When an indoor robot docks, two brass contacts in its nose take 10 A at 29.2 V, and this part holds them on the steel chassis plate. Measured from the plate's top and the robot's axis, the contacts are centred 28 and 56 mm up with their backs 232 mm ahead of the axis; each is 26 mm wide and 5 thick, with an M3 thread in its back 7 mm to one side of the middle and a 10 x 5 mm tang running 18 mm backward, 8 mm to the other side. The cable lugs are screwed onto the tangs from above. An infrared receiver, 72 x 14 x 15 mm, must sit above with its underside at 82 mm, centred 236 mm ahead. The plate has M4 threads 18 mm either side of the centre line, 212 mm ahead; the room runs from 195 to 245 mm ahead, and 60 a year are needed.

The two poles must be insulated from each other and from a steel plate, which rules out a metal bracket. Sintered PA12 insulates, and it makes the slots through the upright wall without tooling.

The shape is an upright wall 6 mm thick on a 5 mm foot, with a 4 mm shelf on top for the receiver. Each contact is held by one M3 screw from behind. Its tang passes a slot with 0.3 mm of play all round, which also stops the contact from turning on that single screw.

The upper contact is turned over, so its slot lies on the opposite side from the lower one. A screwdriver coming from above then reaches both tangs. The shelf is 60 mm wide and reaches 9 mm forward of the wall, under the receiver. Two 4.5 mm holes in the foot take the M4 screws.

CAD program (FreeCAD, mm):

```python
"""Contact block."""

import FreeCAD as App
import Part
from FreeCAD import Vector

SLIT_Z = 165
CONTACT_Z = (103, 131)
CONTACT_SIZE = (26, 17, 5)
CONTACT_BACK = -232
CONTACT_WALL, CONTACT_SCREW, TANG_SIZE, TANG_HOLE = 6, -7, (10, 18), (8, 12.5)  # a contact's tang passes the block's wall, and its lead's lug is screwed down on the brass
CHASSIS_Z = 69
CHASSIS_T = 6
CHASSIS_TOP = CHASSIS_Z + CHASSIS_T
BLOCK_SCREWS = [(-18, -212), (18, -212)]
CLEAR = {2: 2.4, 2.5: 2.9, 3: 3.4, 4: 4.5, 5: 5.5, 6: 6.6, 8: 9}


def block(x0, x1, y0, y1, z0, z1):
    return Part.makeBox(x1 - x0, y1 - y0, z1 - z0, Vector(x0, y0, z0))


def make_contact_block():
    top, t = SLIT_Z - 8 - CHASSIS_TOP, CONTACT_SIZE[2]
    wall_front = CONTACT_BACK + CONTACT_WALL
    holder = block(-24, 24, CONTACT_BACK, wall_front, 0, top).multiFuse([
        block(-24, 24, CONTACT_BACK, CONTACT_BACK + 28, 0, 5),
        block(-30, 30, CONTACT_BACK - 9, wall_front, top - 4, top),
    ]).removeSplitter()

    cuts = [Part.makeCylinder(CLEAR[4] / 2, 5, Vector(x, y, 0)) for x, y in BLOCK_SCREWS]
    # the second contact is turned half round, so its screw and tang change sides
    for side, contact_z in zip((1, -1), CONTACT_Z):
        z = contact_z - CHASSIS_TOP
        cuts.append(Part.makeCylinder(CLEAR[3] / 2, CONTACT_WALL, Vector(side * CONTACT_SCREW, CONTACT_BACK, z), Vector(0, 1, 0)))
        x = side * TANG_HOLE[0]
        cuts.append(block(x - TANG_SIZE[0] / 2 - 0.3, x + TANG_SIZE[0] / 2 + 0.3, CONTACT_BACK, wall_front, z - t / 2 - 0.3, z + t / 2 + 0.3))
    return holder.cut(cuts).removeSplitter()


result = make_contact_block()
Part.show(result)
```
